On a bomb disposal robot, this weatherproof box houses the disruptors' safety unit and carries a panning camera head of under 1 kg on its lid. It hangs on the side of an upright post by two M6 screws that come through the post, one 28 mm above the other. From the lower screw, with x away from the post, y to the rear and z up, the lid's underside lies at z 55, on a gasket squeezed to 1.2 mm, and a pan servo of 40 mm diameter hangs 32 mm down from it at x 55, y 12.6. The safety unit, 60 wide, 62 high and 30 deep (only 8 above z 16), goes against the front wall with M4 screws from outside at (x, z) = (30, 36), (46, 36), (80, 18) and (80, 0). Four leads enter from below through M12 × 1.5 glands. Thirty boxes are made a year, for rain and constant shaking.

The box needs deep threads in some walls and as much room as possible between them, so I mill it from solid 6061 instead of folding it from sheet. At 30 a year a casting wouldn't repay its tooling.

It measures 110 × 84 × 81.8 mm and is open at the top. The two side walls are 12 mm thick: one gives the post's M6 screws 12 mm of thread, and both take the lid's four M4 threads, which are blind so that no water follows them in. The front and rear walls carry no threads and are 4 mm. The two M6 threads and the safety unit's four 4.5 mm holes run right through their walls, and with dry screws they would let rain in. So the M6 screws go in with a thread lock that also seals, spread all round the thread, and the M4 screws are bedded in sealant, under the head and in the hole. Whoever undoes one of the six cleans it and seals it afresh.

The floor is 7 mm, tapped for the four glands along the rear, clear of the safety unit.

Inside there are 86 × 76 mm, which leaves 7 mm between the servo and the body of the unit below it. Corner radii of 13 mm let a stout cutter reach the floor, 75 mm down.

The part in CadQuery (millimetres):

```python
"""Firing box. Open at the top. The lower M6 screw, from which the brief measures, enters at (-55, -12.6, -15)."""

import cadquery as cq

SHEET = 3.04
GASKET_GAP = 1.2
CLEAR = {3: 3.4, 4: 4.5, 5: 5.5, 6: 6.6, 8: 9, 10: 11}  # ISO 273 clearance holes
POST_Y, POST_DEEP, POST_LOW, POST_TIES = -81, 50.8, 428, (12, 40)
BOX_WIDE, BOX_DEEP, BOX_HIGH, BOX_Z = 110, 84, 86, 455
BOX_WALL, BOX_THICK_WALL = 4, 12
BOX_Y = POST_Y - POST_DEEP / 2 + BOX_DEEP / 2

FIRING_GLANDS = {"head camera": (-33, 22), "firing": (-11, 22), "tools": (11, 22), "pan": (33, 22)}  # one for each lead
SAFETY_BOLTS = [(-25, 21), (-9, 21), (25, 3), (25, -15)]  # the safety unit, on the box's front wall

half, rim = BOX_HIGH / 2, BOX_HIGH / 2 - SHEET - GASKET_GAP

firing_room = (
    cq.Workplane("XY", origin=(0, 0, 7 - half))
    .box(BOX_WIDE - 2 * BOX_THICK_WALL, BOX_DEEP - 2 * BOX_WALL, BOX_HIGH - 7, centered=(True, True, False))
    .edges("|Z")
    .fillet(13)
)

part = (
    cq.Workplane("XY", origin=(0, 0, -half))
    .box(BOX_WIDE, BOX_DEEP, half + rim, centered=(True, True, False))
    .edges("|Z")
    .fillet(3)
    .cut(firing_room)
)

# lid screws
part = (
    part.copyWorkplane(cq.Workplane("XY", origin=(0, 0, rim)))
    .rarray(BOX_WIDE - 2 * 6, BOX_DEEP + 24 - 2 * 24, 2, 2)
    .circle(4 / 2)
    .cutBlind(-12)
)

# right through: sealing thread lock on the screws
part = (
    part.copyWorkplane(cq.Workplane("YZ", origin=(-BOX_WIDE / 2, 0, 0)))
    .pushPoints([(POST_Y + 4 - BOX_Y, POST_LOW + z - BOX_Z) for z in POST_TIES])
    .circle(6 / 2)
    .cutBlind(BOX_THICK_WALL)
)

# right through: screws bedded in sealant
part = (
    part.copyWorkplane(cq.Workplane("XZ", origin=(0, -BOX_DEEP / 2, 0)))
    .pushPoints(SAFETY_BOLTS)
    .circle(CLEAR[4] / 2)
    .cutBlind(-BOX_WALL)
)

# glands in the floor
part = (
    part.copyWorkplane(cq.Workplane("XY", origin=(0, 0, -half)))
    .pushPoints(list(FIRING_GLANDS.values()))
    .circle(12 / 2)
    .cutBlind(7)
)

result = part
```
